This part closes the back of a flat knee motor and houses its driver board. Heights run backward from the joint with the front housing; x points up from the motor's axis.

- Front housing: 90.6 mm recess, 1.2 deep; 92.4 mm body with eight ribs, 5.2 mm wide, out to 100 mm, the top one 16 degrees longer than the rest; M2.5 threads at radius 47.4, every 45 degrees except at the top. Flange sealant closes the joint.
- Rotor: 87.6 mm across, back face at 2.0; its 14 mm boss reaches 8.5.
- Driver board: 65 mm disc with its underside at 11; four M2.5 screws at radius 29, at 45, 135, 225 and 315 degrees. Its socket, 14.5 wide and 5.4 high, hangs under it and opens upward at radius 35.
- Three 1.3 mm phase wires rise at the top, at radius 47.7, and pass inward behind the rotor. They lie in a metal guide 13 mm wide, which reaches from radius 48.5 in to 26.2, and back to 4.6. Their plug stands at height 4.2, on pegs of 1.5 and 2 mm at (4.6, 13.5) and (4.6, 21).
- A 70 mm cover closes the back. It squeezes an O-ring, 65 x 1.5 mm, onto this part's rim, round the board's edge.
- Sweat and showers; 100 a year.

Nearly every face is round about the motor's axis, so I turn the part from 6061 bar and mill the rest. A 90.56 mm spigot centres it in the front housing. The flange follows the ribs and is 5.5 mm thick outside; inside it leaves 1.2 mm behind the rotor.

A 1 mm floor parts the rotor from the board's wires and carries the phase plug on its two pegs. Its 23 mm bore clears the rotor's boss by 4.5 mm all round. Above it stands a dome 70 mm across with a 2.4 mm wall. Four 6.4 mm bosses support the board and are tapped right through, which gives the M2.5 screws up to 7.8 mm of thread. The holes for the phase plug's pegs are 1.6 and 2.1 mm, since the pegs' own 1.5 and 2 mm would leave no play.

The phase wires and their guide get a slot 14.4 mm wide, sunk 1.5 mm into the flange's inside. That leaves 0.8 mm of metal over them and opens through the floor into the board's room. The slot's corners have a radius of 1 mm, which clears the guide's square edges by 0.24 mm; a radius of 1.6 mm would leave only 0.02 mm, less than milling can hold. The port is 14.7 mm wide, so the socket fills it but for 0.1 mm a side, which sealant can close. The port also cuts through the rim, and there the O-ring lies on the socket, which is level with the rim: the sealant must fill both gaps flush, or water gets in under the ring.

The model, in CadQuery:

```python
"""Rear housing. z runs backward, and the joint with the front housing lies at z = 22."""

import cadquery as cq
from math import acos, cos, degrees, hypot, radians, sin

LEAD_IN = 0.3
PILOT_PLAY = 0.04
CLEARANCE = {2.5: 2.9, 3: 3.4, 4: 4.5, 5: 5.5}  # ISO 273, medium
ACTUATOR_D = 100
BODY_D = 92.4
BODY_BACK = 22
BODY_BORE = 88.8
SPIGOT_D, SPIGOT_DEPTH = 90.6, 1
RIBS, RIB_WIDTH, RIB_BLEND = 8, 5.2, 3.5
RIB_R = (ACTUATOR_D - RIB_WIDTH) / 2
TOP_RIB_SPREAD = 8
RIB_SCREW_ANGLES = range(360 // RIBS, 360, 360 // RIBS)  # none in the top rib, over which the plug slides out
RIB_ANGLES = [-TOP_RIB_SPREAD, TOP_RIB_SPREAD, *RIB_SCREW_ANGLES]
WIRE_SLOT_WIDTH = 14.4
WIRE_SLOT_R = 48.8
WIRE_GROOVE = 1.5
WIRE_WINDOW_R = 24.5
FLANGE_INSIDE, FLANGE_BACK = 25.2, 27.5
PARTITION_BACK, PARTITION_BORE = FLANGE_INSIDE + 1, 23  # a floor between the rotor and the board's wires
DOME_D = 70
DOME_WALL = 2.4
DOME_SEAM = 33
COVER_SCREW_R, COVER_ANGLES, COVER_BOSS_D = 29, (45, 135, 225, 315), 6.4
DRIVER_POWER_AT = (DOME_D / 2, 0)  # mouth of the socket, flush with the dome
PHASE_AT = (4.6, -16)
PHASE_PEGS = [(-2.5, 1.5), (5, 2)]  # place along the plug, and diameter: unequal, so that it stands only one way
PEG_PLAY = 0.1  # the holes are drilled so much over the pegs
XT30_WIDTH, XT30_SOCKET = 14.5, 9
PORT_WIDTH = XT30_WIDTH + 0.2  # the socket fills the port, and silicone seals the gap


def polar(r, angle):
    return (r * cos(radians(angle)), r * sin(radians(angle)))


def around(r, angles):
    return [polar(r, a) for a in angles]


def discs(places, d, z):
    """Round cutters of one size, rising from a height."""
    return cq.Workplane("XY", origin=(0, 0, z)).pushPoints(places).circle(d / 2).extrude(DOME_SEAM)


DOME_BORE, DOME_TURNED_R = DOME_D - 2 * DOME_WALL, COVER_SCREW_R - COVER_BOSS_D / 2 - 0.5
SPIGOT_R, SPIGOT_FRONT = (SPIGOT_D - PILOT_PLAY) / 2, BODY_BACK - SPIGOT_DEPTH
FLANGE_BLANK_R = ACTUATOR_D / 2 + 1  # trimmed to the ribbed outline
REAR_HOUSING = [(BODY_BORE / 2, SPIGOT_FRONT), (SPIGOT_R - LEAD_IN, SPIGOT_FRONT), (SPIGOT_R, SPIGOT_FRONT + LEAD_IN), (SPIGOT_R, BODY_BACK),
                (FLANGE_BLANK_R, BODY_BACK), (FLANGE_BLANK_R, FLANGE_BACK), (DOME_D / 2, FLANGE_BACK), (DOME_D / 2, DOME_SEAM),
                (DOME_TURNED_R, DOME_SEAM), (DOME_TURNED_R, PARTITION_BACK), (PARTITION_BORE / 2, PARTITION_BACK), (PARTITION_BORE / 2, FLANGE_INSIDE), (BODY_BORE / 2, FLANGE_INSIDE)]


def ribbed_outline():
    """The body with its eight round ribs, which the flange follows."""
    body_r, to_body, to_rib = BODY_D / 2, BODY_D / 2 + RIB_BLEND, RIB_WIDTH / 2 + RIB_BLEND
    spread = degrees(acos((to_body**2 + RIB_R**2 - to_rib**2) / (2 * to_body * RIB_R)))
    ribs = [RIB_ANGLES[:2], *([a, a] for a in RIB_ANGLES[2:])]

    def flank(angle, way):
        """Where a rib's round end meets its blend, and where the blend meets the body."""
        centre, blend = cq.Vector(*polar(RIB_R, angle)), cq.Vector(*polar(to_body, angle + way * spread))
        return centre + (blend - centre) * (RIB_WIDTH / 2 / to_rib), cq.Vector(*polar(body_r, angle + way * spread))

    start = flank(ribs[0][0], -1)[1]
    outline = cq.Workplane("XY").moveTo(start.x, start.y)
    for (first, last), following in zip(ribs, ribs[1:] + ribs[:1]):
        rise, (fall, heel) = flank(first, -1)[0], flank(last, 1)
        outline = outline.radiusArc(rise, RIB_BLEND).radiusArc(polar(ACTUATOR_D / 2, first), -RIB_WIDTH / 2)
        if first != last:
            outline = outline.radiusArc(polar(ACTUATOR_D / 2, last), -ACTUATOR_D / 2)
        outline = (
            outline.radiusArc(fall, -RIB_WIDTH / 2)
            .radiusArc(heel, RIB_BLEND)
            .radiusArc(flank(following[0], -1)[1], -body_r)
        )
    return outline.close()


def wire_slot(z, inner_r):
    """The wires' way through the flange, up to a height."""
    return (
        cq.Workplane("XY", origin=((inner_r + WIRE_SLOT_R) / 2, 0, z - BODY_BACK))
        .box(WIRE_SLOT_R - inner_r, WIRE_SLOT_WIDTH, BODY_BACK, centered=(True, True, False))
        .edges("|Z")
        .fillet(1)  # clears the guide's square edges
    )


def driver_room(z):
    """The room inside the dome, between the four bosses that carry the board."""
    floor = cq.Workplane("XY", origin=(0, 0, z))
    bosses = (
        floor.polarArray(COVER_SCREW_R + COVER_BOSS_D / 2, 0, 360, len(COVER_ANGLES))
        .slot2D(2 * COVER_BOSS_D, COVER_BOSS_D)
        .extrude(DOME_SEAM)
    )
    return (
        floor.circle(DOME_BORE / 2)
        .extrude(DOME_SEAM)
        .cut(bosses)
        .edges("|Z")
        .filter(lambda e: hypot(e.Center().x, e.Center().y) > DOME_BORE / 2 - 0.01)
        .fillet(2.6)
        .rotate((0, 0, 0), (0, 0, 1), COVER_ANGLES[0])
    )


def phase_pegs():
    """Place and diameter of the holes that the motor's plug stands in."""
    return [((PHASE_AT[0], along - PHASE_AT[1]), d + PEG_PLAY) for along, d in PHASE_PEGS]


port = cq.Workplane("XY", origin=(*DRIVER_POWER_AT, FLANGE_BACK)).box(
    XT30_SOCKET, PORT_WIDTH, DOME_SEAM, centered=(True, True, False)
)

rear = (
    cq.Workplane("XZ")
    .polyline(REAR_HOUSING)
    .close()
    .revolve(360, (0, 0), (0, 1))
    .intersect(ribbed_outline().extrude(DOME_SEAM + 1))
    .cut(driver_room(PARTITION_BACK))
    .cut(port)
    .cut(wire_slot(FLANGE_INSIDE + WIRE_GROOVE, WIRE_WINDOW_R))
    .cut(discs(around(RIB_R, RIB_SCREW_ANGLES), CLEARANCE[2.5], BODY_BACK))
    .cut(discs(around(COVER_SCREW_R, COVER_ANGLES), 2.5, FLANGE_INSIDE))
)
for place, d in phase_pegs():
    rear = rear.cut(discs([place], d, FLANGE_INSIDE))

result = rear
```
